A welding robot's waist needs a last mechanical stop, one per robot, 800 a year. The piece hangs from the underside of the turning frame, a ductile iron disc 40 mm thick, at radius 119.5 mm. Measured down from that underside, it must meet rubber pads that span 20 to 40 mm; the floor lies at 62 mm.

It travels in a ring-shaped gap between a reducer flange of radius 111 and a wall of radius 128. The waist motor can press it against the pads with 750 Nm, and it must survive that. If the moving arm crashes into the stop, this piece should give way by bending, not snap, and spare the castings. It is then replaced.

The motor's push is 750/0.1195 = 6.3 kN, centred 30 mm below the disc, so the root sees 188 Nm. A 14 mm round pin has a section modulus of 269 mm³ and reaches 700 MPa. Tempered 42CrMo4 yields at about 900 MPa in this size. At 12 mm the stress would be 1,110 MPa and the motor alone could bend it. At 14 mm the gap still leaves at least 1.5 mm on each side.

I turn it from tempered bar and leave it unhardened, since a hard pin would snap. It is 75 mm long: 40 mm hangs down to cover the whole pad, and 35 mm sits in the disc. The pin is 0.03 mm over its 14 mm reamed hole and is pressed in. A 1 mm chamfer at each end leads it into the hole.

The model, in FreeCAD:

```python
"""Stop pin. z = 0 is the end inside the disc and z points down; the disc's underside lies at z = 35."""

import FreeCAD as App
import Part
from FreeCAD import Vector

PRESS = 0.06
WAIST_PIN = (14, 75)

piece = Part.makeCylinder((WAIST_PIN[0] + PRESS / 2) / 2, WAIST_PIN[1])
piece = piece.makeChamfer(1, [e for e in piece.Edges if isinstance(e.Curve, Part.Circle)])

result = piece
Part.show(result)
```
